Inside a plinth of 18 mm boards, two walls meet at a right angle in a mitre that must never open, even when visitors lean on the top's edge with 250 N. This part stiffens that corner from within and also ties it to the top.

The clear height between the floor panel and the underside of the top is 888 mm. On one corner a door opening begins 32 mm from the side wall's inner face, and the part must stay clear of it. A shelf near the bottom will be notched to suit. Both walls are bare wood inside. It is never seen. Two are needed a year.

A straight square bar does the job: two faces at a right angle lie on the two walls and add a long glue joint to the mitre. Planed pine is cheap, glues well and only needs sawing to length.

At 20 x 20 mm each wall gets nearly 20 x 887 = 17,700 mm2 of glue; only the shelf's groove is lost. If one face took the whole 250 N in shear, it would see 0.014 MPa. The bar also stays 12 mm clear of the door opening.

The length is 887 mm, 1 mm less than the clear height. The upper end can then be pressed and glued against the top without the lower end touching the floor panel and holding the top off its mitres.

CAD program (CadQuery, mm):

```python
"""Batten."""

import cadquery as cq

HEIGHT = 950  # with the feet
BOARD = 18
UNDER_TOP = HEIGHT - BOARD
FOOT_H = 12
FOOT_NUT = 4
BALLAST_T = 10
LIFT = FOOT_H + FOOT_NUT  # height of the walls' lower edges, and of the steel ballast plate under the floor panel
BOTTOM_Z = LIFT + BALLAST_T
BATTEN, BATTEN_FROM = 20, BOTTOM_Z + BOARD + 1  # corner battens

batten = cq.Workplane("XY").box(
    BATTEN, BATTEN, UNDER_TOP - BATTEN_FROM, centered=(True, True, False)
)

result = batten
```
